- Stiffens the rear strip of a rover's 3 mm aluminium deck, where people lean while they handle the battery.
- Datum: the deck's underside, on the rover's middle line.
- The deck has two 5.5 mm holes, 88 mm left and right of the middle and 32 mm ahead of the rear wall's outer face. M5 button screws, 10 mm long, come through from above.
- Lengthwise bars under the deck leave 390 mm free between them.
- Switches on the rear wall reach inward, and their tops lie about 30 mm below the deck.
- Load: a hand pressing with 300 N midway between the holes.
- Dry, under the deck.
- 50 a year.

A flat bar under the sheet is the simplest stiffener here, and it can also serve as the nut for its own screws. I saw it from 20 × 8 mm 6061 and cut two M5 threads 176 mm apart. The screws pass the 3 mm deck and have 7 mm left for the 8 mm bar.

With 300 N in the middle, the bar bends by about 0.6 mm between the screws. The stress is 300 × 176 / 4 / 213 mm³ = 62 MPa, low for this alloy.

It is 300 mm long, so its ends run 62 mm past the screws and spread the load into the deck, yet stay clear of the lengthwise bars. At 8 mm deep it leaves more than 20 mm above the switches for their wires. Aluminium against aluminium avoids contact corrosion.

The part in FreeCAD (millimetres):

```python
"""Deck tie."""

import FreeCAD as App
import Part
from FreeCAD import Vector

STIFFENER = (20, 8)
TIE_SCREW_X = 88
TIE_HALF = 150

bar = Part.makeBox(2 * TIE_HALF, STIFFENER[0], STIFFENER[1],
                   Vector(-TIE_HALF, -STIFFENER[0] / 2, -STIFFENER[1]))
for s in (-1, 1):
    bar = bar.cut(Part.makeCylinder(5 / 2, STIFFENER[1], Vector(s * TIE_SCREW_X, 0, -STIFFENER[1])))

result = bar
Part.show(result)
```
